The turning end of a small robot reducer carries the next link with up to 41 N m of tilting moment and 51 N m of torque, and must also guide a row of crossed rollers. Measured from the link's face at z = 0, the link brings an 11 mm spigot, six M4 screws on 23 mm from 0° and a 29 x 0.5 mm O-ring; a 31 mm seal lip runs up to z = 6, behind which the fixed ring has a 37 mm bore, and rollers 4 mm in diameter and 3.9 mm long lie at 45° on a 36 mm circle at z = 10.5, the worst loaded with 655 N. A flexible cup-shaped gear is clamped at z = 13.4, over a 0.1 mm diamond-coated friction shim without which the joint would slip below 51 N m, by a clamp ring and six M4 screws on 17 mm from 30°, reaching 6 mm in, with a 10.99 mm centring spigot down to z = 9.4 and 2.5 mm dowels at 0° and 180°; 20,000 a year.

Making hub and inner race one piece saves a pressed ring and its centring error. Under 655 N the 2.66 mm contact line sees about 2.2 GPa, so the material is 100Cr6. It is forged, turned, drilled and tapped; the raceway is induction hardened while the threads stay soft, then the running and fitting faces are ground.

The front is 31 mm for the seal. At z = 7.2 it steps to 35 mm, 1 mm inside the fixed ring. The 90° groove has a 0.9 mm wide relief at its root, where the grinding wheel could not form a sharp corner.

One 11 mm bore serves both spigots. The link's threads are 8 mm deep and the gear's 7.5 mm, set 30° apart so that they pass each other. The face groove, 0.4 mm deep, squeezes the O-ring by 20%.

The part in FreeCAD (millimetres):

```python
"""Output hub. Output flange and inner race in one; z = 0 is the output face."""

import math

import FreeCAD as App
import Part
from FreeCAD import Vector

ROLLER_Y = 10.5
CUP_Y = 13.5
EDGE = 0.3  # lead-in chamfer
SMALL_EDGE = 0.2
ROOT_R = 0.4  # at the shoulders of hardened pieces
DOWEL_PRESS = 0.02
DRILL_POINT = 140
REAM_STOCK, REAM_ROOM = 0.2, 0.6  # a dowel's seat is drilled so much smaller and deeper
PITCH = {2: 0.4, 2.5: 0.45, 3: 0.5, 4: 0.7}
ROLLER_PCD = 36
ROLLER_D = 4
VEE = ROLLER_D / math.sqrt(2)  # from a roller's centre to the root of a 90 degree groove
INNER_LAND_D = ROLLER_PCD - 1
VEE_MOUTH = VEE - (ROLLER_PCD - INNER_LAND_D) / 2  # half a groove's width at the lands
RELIEF_D, RELIEF_W = 29.8, 0.9
RELIEF_MOUTH_D = ROLLER_PCD - 2 * VEE + RELIEF_W
SHIM = 0.1
HUB_D, HUB_W = 31, CUP_Y - SHIM
HUB_BORE = 11  # H7, centres the driven link
HUB_SHOULDER_Z = 7.2
OUTPUT_PCD, OUTPUT_HOLES, OUTPUT_THREAD = 23, 6, 4
OUTPUT_TAP_DEPTH, OUTPUT_DRILL_DEPTH = 8, 9.5
FACE_GROOVE_D, FACE_GROOVE_DEPTH = 28, 0.4  # empty until the driven link goes on with its 29 x 0.5 O-ring
FACE_GROOVE_W = 1  # as wide as the smallest end mill
CUP_PCD, CUP_SCREWS, CUP_THREAD = 17, 6, 4
CUP_TAP_DEPTH = 7.5
CUP_DOWEL_COUNT = 2  # they only clock shim, cup and clamp ring, which the spigot alone centres
CUP_DOWEL_D = 2.5
CUP_DOWEL_SEAT = 2.5

ORIGIN = Vector(0, 0, 0)
AXIS_X, AXIS_Z = Vector(1, 0, 0), Vector(0, 0, 1)
DOWN = Vector(0, 0, -1)


def spaced(count, offset=0.0):
    """Evenly spaced angles, begun so many steps on."""
    return [(k + offset) * 360 / count for k in range(count)]


OUTPUT_ANGLES, CUP_ANGLES = spaced(OUTPUT_HOLES), spaced(CUP_SCREWS, 0.5)
CUP_DOWEL_ANGLES = spaced(CUP_DOWEL_COUNT)


def on_circle(pcd, angles, z=0.0, front=False):
    """Places on a pitch circle; on a front face they look toward the output."""
    place = App.Placement(Vector(pcd / 2, 0, z), App.Rotation(AXIS_X, 180 if front else 0))
    return [App.Placement(ORIGIN, App.Rotation(AXIS_Z, a)) * place for a in angles]


def turned(*corners):
    """A turned piece, from its (diameter, z) corners."""
    points = [Vector(d / 2, 0, z) for d, z in corners]
    section = Part.Face(Part.makePolygon(points + points[:1]))
    return section.revolve(ORIGIN, AXIS_Z, 360)


def rims(shape, *corners):
    """The circular edges at these (diameter, z) corners."""
    circles = [e for e in shape.Edges if isinstance(e.Curve, Part.Circle)]
    return [e for e in circles for d, z in corners
            if abs(2 * e.Curve.Radius - d) + (e.Curve.Center - Vector(0, 0, z)).Length < 0.001]


def drilled(d, depth):
    """The room of a blind hole with its drill point, from z = 0 down."""
    point = d / 2 / math.tan(math.radians(DRILL_POINT / 2))
    return turned((0, 0), (d, 0), (d, -depth), (0, -depth - point))


def cut_at(shape, places, *tools):
    """The shape less these tools at each of the places."""
    for place in places:
        for tool in tools:
            shape = shape.cut(tool.transformed(place.toMatrix()))
    return shape


relief_front, relief_back = ROLLER_Y - RELIEF_W / 2, ROLLER_Y + RELIEF_W / 2
hub = turned(
    (HUB_BORE, 0), (HUB_D, 0), (HUB_D, HUB_SHOULDER_Z), (INNER_LAND_D, HUB_SHOULDER_Z),
    (INNER_LAND_D, ROLLER_Y - VEE_MOUTH), (RELIEF_MOUTH_D, relief_front), (RELIEF_D, relief_front),
    (RELIEF_D, relief_back), (RELIEF_MOUTH_D, relief_back), (INNER_LAND_D, ROLLER_Y + VEE_MOUTH),
    (INNER_LAND_D, HUB_W), (HUB_BORE, HUB_W))
hub = hub.makeChamfer(EDGE, rims(hub, (HUB_BORE, 0), (HUB_BORE, HUB_W)))
hub = hub.makeChamfer(SMALL_EDGE, rims(hub, (HUB_D, 0), (INNER_LAND_D, HUB_SHOULDER_Z), (INNER_LAND_D, HUB_W)))
hub = hub.makeFillet(ROOT_R, rims(hub, (HUB_D, HUB_SHOULDER_Z)))

face_groove = Part.makeCylinder(FACE_GROOVE_D / 2 + FACE_GROOVE_W, FACE_GROOVE_DEPTH).cut(
    Part.makeCylinder(FACE_GROOVE_D / 2, FACE_GROOVE_DEPTH))
hub = hub.cut(face_groove)

hub = cut_at(
    hub, on_circle(OUTPUT_PCD, OUTPUT_ANGLES, front=True),
    drilled(OUTPUT_THREAD - PITCH[OUTPUT_THREAD], OUTPUT_DRILL_DEPTH),
    Part.makeCylinder(OUTPUT_THREAD / 2, OUTPUT_TAP_DEPTH, ORIGIN, DOWN))

hub = cut_at(
    hub, on_circle(CUP_PCD, CUP_ANGLES, HUB_W),
    Part.makeCylinder((CUP_THREAD - PITCH[CUP_THREAD]) / 2, HUB_W + 1, ORIGIN, DOWN),
    Part.makeCylinder(CUP_THREAD / 2, CUP_TAP_DEPTH, ORIGIN, DOWN))

sink_r = CUP_DOWEL_D / 2 + EDGE
hub = cut_at(
    hub, on_circle(CUP_PCD, CUP_DOWEL_ANGLES, HUB_W),
    drilled(CUP_DOWEL_D - REAM_STOCK, CUP_DOWEL_SEAT + REAM_ROOM),
    Part.makeCylinder((CUP_DOWEL_D - DOWEL_PRESS) / 2, CUP_DOWEL_SEAT, ORIGIN, DOWN),
    Part.makeCone(sink_r, 0, sink_r, ORIGIN, DOWN))

result = hub
Part.show(result)
```
